- Holds the servo that rolls a drone's camera gimbal through a toothed belt.
- Datum: the servo's output axis, y up. The servo enters from behind and its output points forward through the plate.
- Servo body 40.4 high × 20 wide, centred at y = −10.1; ears 54.5 long overall; screws M3 at x ±5, y = 14.65 and −34.85.
- Four M3 standoffs, 6 mm across, carry the plate at x ±17.5, y = 13.1 and −25.9.
- The belt pulls downward with 126 N at stall, 16.1 mm in front of the plate's rear face.
- Three thin leads run past and must be tied to the plate's sides, near y = −6.
- 200 a year, dry outdoor use, light.

The belt's pull tries to tip the servo: 126 N × 16.1 mm = 2.0 N m. The servo's screws are 49.5 mm apart, so each end of the plate sees about 41 N from this. The upper standoffs lie within 2 mm of the upper screws' height and the lower ones within 9 mm, so the force has a short way to go. The servo's own case stiffens the opening.

That lets me use 2 mm phenolic laminate, drilled and routed, 45 × 58.5 mm. The opening is 41 × 20.6 mm, 0.3 mm clear all round, and leaves 8.75 mm bars under the ears.

A 16 × 3 mm slot in each side rail takes the cable ties. It lies between the upper and lower standoff holes, with 3 mm left to the outer edge.

CAD program (CadQuery, mm):

```python
"""Roll servo plate."""

import math
import cadquery as cq

SIDES = (-1, 1)
ROLL_Z = 184
PLATE = 2
M3_CLEAR = 3.4
ROUTED_R = 1.2
CLAMP_BOLT = 17.5
TIE_SLOT = (16, 3)
SERVO_L = 40.4
SERVO_W = 20
SERVO_MID = -10.1
SERVO_EARS = 54.5
SERVO_BOLTS = [(SERVO_MID + i * 49.5 / 2, j * 5) for i in SIDES for j in SIDES]
SERVO_PLAY = 0.6
BELT_PITCH = 3
BIG_TEETH, SMALL_TEETH, SHORT_BELT = 90, 20, 110
ARM_HALF = 22.5
CARRIER_CLAMPS = (233, 272)
CARRIER_Z = sum(CARRIER_CLAMPS) / 2


def about_y(half):
    return [*half, *[(-c[0], *c[1:]) for c in reversed(half)]]


def post_bolts(heights, origin):
    return [(s * CLAMP_BOLT, z - origin) for z in heights for s in SIDES]


def pitch_radius(teeth):
    return teeth * BELT_PITCH / (2 * math.pi)


def centres(teeth, belt):
    """Distance from a pulley to the servo's, for a belt of so many teeth."""
    r1, r2 = pitch_radius(teeth), pitch_radius(SMALL_TEETH)
    span = belt * BELT_PITCH / 2
    for _ in range(20):
        a = math.asin((r1 - r2) / span)
        span = (belt * BELT_PITCH - r1 * (math.pi + 2 * a) - r2 * (math.pi - 2 * a)) / (2 * math.cos(a))
    return span


ROLL_SERVO_Z = ROLL_Z + centres(BIG_TEETH, SHORT_BELT)

window = (
    cq.Workplane("XY")
    .moveTo(0, SERVO_MID)
    .rect(SERVO_W + SERVO_PLAY, SERVO_L + SERVO_PLAY)
    .extrude(PLATE)
    .edges("|Z")
    .fillet(ROUTED_R)
)

result = (
    cq.Workplane("XY")
    .moveTo(0, SERVO_MID)
    .rect(2 * ARM_HALF, SERVO_EARS + 4)
    .extrude(PLATE)
    .edges("|Z")
    .fillet(5)
    .cut(window)
    .pushPoints(about_y([(ARM_HALF - 4.5, CARRIER_Z - ROLL_SERVO_Z)]))  # for cable ties
    .slot2D(*TIE_SLOT, angle=90)
    .cutBlind(PLATE)
    .pushPoints(post_bolts(CARRIER_CLAMPS, ROLL_SERVO_Z) + [(y, x) for x, y in SERVO_BOLTS])
    .circle(M3_CLEAR / 2)
    .cutBlind(PLATE)
)
```
